- Drives the hollow input of a robot's strain-wave reducer from a toothed belt.
- Belt: HTD 5M, 9 mm wide. The motor's pulley has 30 teeth and two flanges; this one must turn 1.2 times slower.
- Datum: the end face of the reducer's input, z away from the reducer.
- Input: 42 mm outside, six M3 threads 5.5 mm deep on a 35.5 mm circle. The fixed housing begins at z = -6.
- Belt centre at z = 0.5.
- A cable tube of 26.5 mm passes through the middle and turns at a different speed.
- Peak torque 2.8 N m, up to 3,750 rpm, both directions.
- Enclosed and dry.
- 200 needed a year.

A ratio of 1.2 on 30 teeth gives 36 grooves and an outside diameter of 56.2 mm. The peak belt pull is only 2.8 / 0.0286 = 98 N, so 6061 is strong enough and keeps the fast-turning inertia low. The blank is turned from both ends, and the grooves are milled with a form cutter, which also rounds their lips to 0.4 mm: sharp lips would cut into the roots of the belt's teeth.

The pulley sits over the input like a cap. A 42 mm recess, 5.5 mm deep, centres it and brings the belt almost over the input's end, so the pull has little leverage. The remaining 5.5 mm web takes the six M3 screws. The rim keeps 4.9 mm of metal under the grooves.

At 11 mm wide it covers the 9 mm belt and stays 0.5 mm clear of the housing. It needs no flanges, since the motor's pulley guides the belt. The 29 mm bore leaves 1.25 mm round the cable tube.

The model, in CadQuery:

```python
"""J4 pulley. z = 0 is the open end of the recess; the end face of the reducer's input, the brief's datum, lies at z = 5.5."""

import math
import cadquery as cq

LEAD_IN = 0.5
CLEAR_M3 = 3.4
WAVE_25_BORE, WAVE_25_IN_D, WAVE_25_IN_PCD = 29, 42, 35.5
BELT_PITCH = 5
BELT_LAND = 0.57
GROOVE_W, GROOVE_DEEP, GROOVE_LIP = 3.4, 2.2, 0.4  # the lips are rounded, to spare the roots of the belt's teeth
J4_TEETH = 36
RING_PULLEY_W = 11
RING_PULLEY_SEAT = 5.5


def pitch_r(teeth):
    return teeth * BELT_PITCH / (2 * math.pi)


def pulley_grooves(teeth, width):
    """HTD grooves, the first on +x."""
    reach = pitch_r(teeth) - BELT_LAND - GROOVE_DEEP
    return cq.Workplane("XY").polarArray(reach + 5, 0, 360, teeth).slot2D(10, GROOVE_W).extrude(width)


def ring_pulley_profile(teeth, in_d, bore):
    r, seat = pitch_r(teeth) - BELT_LAND, in_d / 2
    inside = [(bore / 2, RING_PULLEY_W), (bore / 2, RING_PULLEY_SEAT)]
    return [(seat + LEAD_IN, 0), (r, 0), (r, RING_PULLEY_W), *inside, (seat, RING_PULLEY_SEAT), (seat, LEAD_IN)]


def ring_pulley(teeth, in_d, in_pcd, bore):
    """A pulley that is screwed to the input of a strain-wave unit."""
    r = pitch_r(teeth) - BELT_LAND
    return (
        cq.Workplane("XZ")
        .polyline(ring_pulley_profile(teeth, in_d, bore))
        .close()
        .revolve(360, (0, 0, 0), (0, 1, 0))
        .cut(pulley_grooves(teeth, RING_PULLEY_W))
        .edges("|Z")
        .filter(lambda e: abs(math.hypot(e.Center().x, e.Center().y) - r) < 1e-3)
        .fillet(GROOVE_LIP)
        .faces(">Z")
        .workplane(origin=(0, 0, RING_PULLEY_W))
        .polarArray(in_pcd / 2, 0, 360, 6)
        .hole(CLEAR_M3)
    )


result = ring_pulley(J4_TEETH, WAVE_25_IN_D, WAVE_25_IN_PCD, WAVE_25_BORE)
```
